A pull-down tap's spray head parks in the end of its spout, and this lining guides it home; z = 0 is the spout's cut end and z runs up into the tube, which is 27 mm outside and 25 mm inside with a 3.5 mm hole through its wall at z = 21.5 to hold the lining. The hose's steel nut enters it: a cone 20 mm across at its rim, narrowing 6 degrees a side over 14 mm and then faster over a 6 mm nose, with a 17.4 mm groove that docks at z = 7.7. A U-shaped clip of 0.7 mm wire, 17.4 mm between its legs, has to reach that groove from the lining. The head's 27 mm top stops at z = -0.9, drawn up by only about 2 N, and users pull it out at a slant; it is wet, and 50,000 are made yearly.

With 2 N to bring the head home, the lining must slide easily and never jam. Acetal does that, and it springs enough for a snap fit. It is moulded between two halves with a core from each end.

The bore follows the nut's 6 degrees with 0.25 mm of play on the diameter, so a gap opens all round as soon as the head moves and a slanted pull doesn't bind. The mouth is rounded to catch the nut. A flange 0.9 mm thick covers the tube's end and stops the head.

The clip lies in a 1 mm groove at z = 7.7, which breaks into the bore on two sides so that its legs reach the nut.

Two slits free a tab 4.5 mm wide and 1.2 mm thick. Its 3 mm button bends in 0.7 mm to pass the tube, a strain of about 1.3 percent over 10 mm, and snaps into the hole.

The part in FreeCAD (millimetres):

```python
"""Dock insert."""

import math

import FreeCAD as App
import Part
from FreeCAD import Vector

TUBE_GAP = 0.15
EDGE = 0.3
SPOUT_D = 27
SPOUT_WALL = 1
DOCK_FLANGE = 0.9
DOCK_L, DOCK_GUIDE, DOCK_PLAY, DOCK_WALL = 24, 11.5, 0.25, 1.2
TAB_Z = 21.5
TAB_W = 4.5
TAB_SLIT = 2.5
TAB_BUTTON = 3
TAB_BARB = 0.7
CLICK_Z = 7.7
CLICK_D = 17.4
CLICK_BOW = 2.5
CLICK_SLOT = 1
UNION_D = 20
UNION_ANGLE = 6


def spin(outline):
    """Revolves an outline of (diameter, z) about Z; a third number rounds that corner."""
    points = [Vector(d / 2, 0, z) for d, z, *_ in outline]
    section = Part.Face(Part.makePolygon([*points, points[0]]))
    solid = section.revolve(Vector(0, 0, 0), Vector(0, 0, 1), 360)
    for d, z, r in [corner for corner in outline if len(corner) == 3]:
        rims = [e for e in solid.Edges
                if len(e.Vertexes) == 1 and e.Vertexes[0].Point.distanceToPoint(Vector(d / 2, 0, z)) < 1e-4]
        solid = solid.makeFillet(r, rims)
    return solid


SPOUT_BORE = SPOUT_D - 2 * SPOUT_WALL
DOCK_D = SPOUT_BORE - 2 * TUBE_GAP
DOCK_NECK = DOCK_D - 0.5
DOCK_MOUTH = DOCK_NECK - 2 * DOCK_WALL


def taper(z):
    """The diameter of the hose nut's cone, z above its rim."""
    return UNION_D - 2 * z * math.tan(math.radians(UNION_ANGLE))


DOCK_INSIDE = [(UNION_D + 1.8, -DOCK_FLANGE), (taper(1) + DOCK_PLAY, 1 - DOCK_FLANGE, 1.5),
               (taper(DOCK_GUIDE - 1.5 + DOCK_FLANGE) + DOCK_PLAY, DOCK_GUIDE - 1.5), (DOCK_MOUTH - 0.3, DOCK_GUIDE), (DOCK_MOUTH, DOCK_L)]


def make_tab_slits():
    # 1 degree of draft, narrower at the bottom
    draft = (DOCK_L - DOCK_GUIDE) * math.tan(math.radians(1))
    x, y = 8 / 2, TAB_SLIT / 2
    slits = []
    for side in (-1, 1):
        slit = Part.makeWedge(-x + draft, DOCK_GUIDE, -y + draft, -y, -x,
                              x - draft, DOCK_L, y - draft, y, x)
        slit.rotate(Vector(0, 0, 0), Vector(1, 0, 0), 90)
        slit.translate(Vector(-DOCK_D / 2, side * (TAB_W + TAB_SLIT) / 2, 0))
        slits.append(slit)
    return slits


dock = spin([*DOCK_INSIDE, (DOCK_NECK, DOCK_L), (DOCK_NECK, DOCK_GUIDE - 0.5), (DOCK_D, DOCK_GUIDE - 2), (DOCK_D, 0),
             (SPOUT_D - EDGE, 0), (SPOUT_D - EDGE, -DOCK_FLANGE)])
# turn the seam into a slit, so that the tab and the wall keep whole faces
dock.rotate(Vector(0, 0, 0), Vector(0, 0, 1), 180 - math.degrees(math.asin((TAB_W + TAB_SLIT) / DOCK_NECK)))
for slit in make_tab_slits():
    dock = dock.cut(slit)

button = Part.makeCylinder(TAB_BUTTON / 2, SPOUT_BORE / 2 + TAB_BARB - DOCK_MOUTH / 2,
                           Vector(-DOCK_MOUTH / 2, 0, TAB_Z), Vector(-1, 0, 0))
# the tab's lead-in
lead_in = Part.makeBox(2, TAB_W, TAB_BUTTON + 0.6, Vector(-2, -TAB_W / 2, -(TAB_BUTTON + 0.6) / 2))
lead_in.rotate(Vector(0, 0, 0), Vector(0, 1, 0), 30)
lead_in.translate(Vector(-SPOUT_BORE / 2 - TAB_BARB, 0, TAB_Z))
dock = dock.fuse(button).cut(lead_in)

# the clip's groove breaks into the bore on two sides
z = CLICK_Z - CLICK_SLOT / 2
r = (CLICK_D - 0.2) / 2
slot = Part.Face(Part.Wire([
    Part.Arc(Vector(CLICK_BOW, -r, z), Vector(CLICK_BOW + r, 0, z), Vector(CLICK_BOW, r, z)).toShape(),
    Part.LineSegment(Vector(CLICK_BOW, r, z), Vector(-CLICK_BOW, r, z)).toShape(),
    Part.Arc(Vector(-CLICK_BOW, r, z), Vector(-CLICK_BOW - r, 0, z), Vector(-CLICK_BOW, -r, z)).toShape(),
    Part.LineSegment(Vector(-CLICK_BOW, -r, z), Vector(CLICK_BOW, -r, z)).toShape(),
])).extrude(Vector(0, 0, CLICK_SLOT))
groove = Part.makeCylinder(SPOUT_D / 2, CLICK_SLOT, Vector(0, 0, z)).cut(slot)
groove_sides = [
    Part.makeBox(SPOUT_D, 6, CLICK_SLOT, Vector(-SPOUT_D / 2, side * (CLICK_D + 3) / 2 - 3, z))
    for side in (-1, 1)
]
dock = dock.cut(groove.multiFuse(groove_sides).removeSplitter())

result = dock
Part.show(result)
```
